Inside a robot's upright head one frame carries the electronics, 4.4 kg, and steadies the hood. X is forward from the hood's back panel, Y from the middle, Z from the floor. The base at Z 166 has M6 threads at X 98, Y ± 110 and ± 310. The back panel is screwed on with M4 at Y ± 370, Z 220 and 480. A carriage, 620 mm wide and up to Z 400, drives in as far as X 53. The hood ends at X 151, Z 558. Units face forward, each on two M4 screws (Y, Z; spacing along Y): 132 mm at ±265, 245; 265, 375; -265, 350; -265, 470. 112 at 265, 495; 108, 335. 58 at 50, 250; 135, 250. 82 at -70, 240. 62 at 265, 188. A sounder at 172, 480 faces back and has 72 upright. A board at -80, 330 has six M3, 55 by 60 apart. Leads cross above the carriage. 200 a year.

The carriage drives into the space behind the electronics, so the frame has to stand round it like a portal. I bend one sheet into a hat: a face 696 mm wide with its front at X 78, two wings running back beside the carriage, and flanges reaching 36 mm outward that lie against the hood's back panel and take its four screws. The face clears the carriage by 21 mm. A foot bent forward along the lower edge sits on the base.

The wings make it stiff, so 4 mm sheet is chosen for its threads rather than for the 4.4 kg. M4 gets nearly six turns, and every unit screws straight into the face, without nuts behind it where the carriage runs.

A window of 300 x 120 mm in the upper middle lets the leads through. Galvanised DX51D needs no paint after bending, which keeps the threads clean and the metal cases bonded to the frame. Laser and press brake make it in one piece.

The model, in CadQuery:

```python
"""Head frame. X 0 is the front of the face that carries the electrics, 78 ahead of the hood's back panel; Y runs from the middle and Z from the floor.

The constants' X runs from the robot's middle, where the back panel's inner face lies at 622."""

import cadquery as cq

SIDES = (1, -1)
CLEAR = {3: 3.4, 4: 4.5, 5: 5.5, 6: 6.6, 8: 9, 10: 11}
DECK = 170
DECK_T = 4
SKIN = 2
FRAME_TOP = DECK - DECK_T
HEAD_X = 620
HEAD_FRAME_X, HEAD_FRAME_Y, HEAD_FRAME_T, HEAD_FRAME_TOP = 700, 348, 4, 545
FOOT_SCREWS = [(720, y) for y in (-310, -110, 110, 310)]
HOOD_SCREWS = [(s * 370, z) for s in SIDES for z in (220, 480)]
EAR = 12
UNITS = {
    "Navigation computer": ((120, 90, 55), [(-265, 470)]),
    "Converter": ((120, 60, 40), [(-265, 350)]),
    "Servo drive": ((120, 76, 32), [(265, 245), (-265, 245)]),
    "Safety controller": ((120, 70, 55), [(265, 375)]),
    "Network switch": ((100, 50, 30), [(265, 495)]),
    "Terminal block": ((100, 40, 40), [(108, 335)]),
    "Contactor": ((46, 50, 56), [(50, 250), (135, 250)]),
    "Main fuse": ((70, 30, 34), [(-70, 240)]),
    "Precharge resistor": ((50, 20, 26), [(265, 188)]),
}
SOUNDER, SOUNDER_AT = (60, 60, 40), (172, 480)
BOARD_AT = (-80, 330)
BOARD_HOLES = [(x, s * 30) for x in (-55, 0, 55) for s in SIDES]


def ears(size):
    """The two screws of an electrical unit, from its middle."""
    return [(s * (size[0] + EAR) / 2, 0) for s in SIDES]


t = HEAD_FRAME_T
back, wing, low = HEAD_X + SKIN - HEAD_FRAME_X, HEAD_FRAME_Y, FRAME_TOP + 12
tip = wing - t / 2 + 38
inside, outside = t, 2 * t  # bend radii

# Face with a rearward side and an outward flange at each end
face = (
    cq.Workplane("XY", origin=(0, 0, low))
    .moveTo(0, 0)
    .lineTo(0, wing - outside)
    .tangentArcPoint((-outside, outside))
    .lineTo(back + t + inside, wing)
    .tangentArcPoint((-inside, inside))
    .lineTo(back + t, tip)
    .lineTo(back, tip)
    .lineTo(back, wing - t + outside)
    .tangentArcPoint((outside, -outside))
    .lineTo(-t - inside, wing - t)
    .tangentArcPoint((inside, -inside))
    .lineTo(-t, 0)
    .close()
    .extrude(HEAD_FRAME_TOP - low)
    .mirror("XZ", union=True)
)

# Foot, bent forward from the face's lower edge
foot = (
    cq.Workplane("XZ")
    .moveTo(0, low)
    .lineTo(0, FRAME_TOP + t + inside)
    .tangentArcPoint((inside, -inside))
    .lineTo(32, FRAME_TOP + t)
    .lineTo(32, FRAME_TOP)
    .lineTo(-t + outside, FRAME_TOP)
    .tangentArcPoint((-outside, outside))
    .lineTo(-t, low)
    .close()
    .extrude(HEAD_FRAME_Y - 20, both=True)
)

# leads of the sounder and of the camera in the hood's back panel
window_low, window_top = 400, HEAD_FRAME_TOP - 25
window = (
    cq.Workplane("YZ")
    .center(0, (window_low + window_top) / 2)
    .rect(300, window_top - window_low)
    .extrude(-t)
    .edges("|X")
    .fillet(20)
)

unit_screws = [(y + u, z) for size, places in UNITS.values() for y, z in places for u, _ in ears(size)]
unit_screws += [(SOUNDER_AT[0], SOUNDER_AT[1] + u) for u, _ in ears(SOUNDER)]
board_screws = [(BOARD_AT[0] + u, BOARD_AT[1] + v) for u, v in BOARD_HOLES]
foot_screws = [(x - HEAD_FRAME_X, y) for x, y in FOOT_SCREWS]

result = (
    face.union(foot)
    .cut(window)
    .cut(cq.Workplane("YZ").pushPoints(unit_screws).circle(4 / 2).extrude(-t))
    .cut(cq.Workplane("YZ").pushPoints(board_screws).circle(3 / 2).extrude(-t))
    .cut(cq.Workplane("XY", origin=(0, 0, FRAME_TOP)).pushPoints(foot_screws).circle(CLEAR[6] / 2).extrude(t))
    .cut(cq.Workplane("YZ", origin=(back, 0, 0)).pushPoints(HOOD_SCREWS).circle(4 / 2).extrude(t))
)
```
